Two horizontal rails form a knee-high guard on a clean-room trolley. They are 304 stainless box section, 25 mm square outside, with a 2 mm wall and 3 mm outer corner radius. Their four ends are open, and this part closes one of them.

- Dirt and wiping alcohol must stay out of the rail for good.
- Nothing may stand out past the rail's outline, where a sleeve or glove could catch.
- It may lengthen the rail by up to 5 mm.
- It carries no load beyond the odd knock from a shoe or cart.
- 160 are needed a year.

A push-in plastic plug would leave a seam that holds alcohol and can work loose, so I weld a plate over the end. It is 304, like the rail, and laser-cut from 2 mm sheet. The plate is as thick as the rail's wall, so both edges melt evenly under the torch.

The outline repeats the rail's own: 25 mm square with 3 mm corners. The weld runs round the outside edge and can be dressed flush, with no step to catch a glove. It adds 2 mm to the rail's length, within the 5 mm allowed.

The model, in build123d:

```python
"""Guard cap."""

from build123d import *

GUARD = 25
GUARD_WALL = 2
GUARD_R = 3


def span(size, middle=0):
    return middle - size / 2, middle + size / 2


def block(x, y, z, radius=0, axis=Axis.Z, mode=Mode.ADD):
    """A block between limits, with its edges along the axis rounded."""
    solid = Solid.make_box(x[1] - x[0], y[1] - y[0], z[1] - z[0], Plane((x[0], y[0], z[0])))
    add(solid.fillet(radius, solid.edges().filter_by(axis)) if radius else solid, mode=mode)


with BuildPart() as cap:
    block(span(GUARD), span(GUARD), (0, GUARD_WALL), GUARD_R)

result = cap.part
```
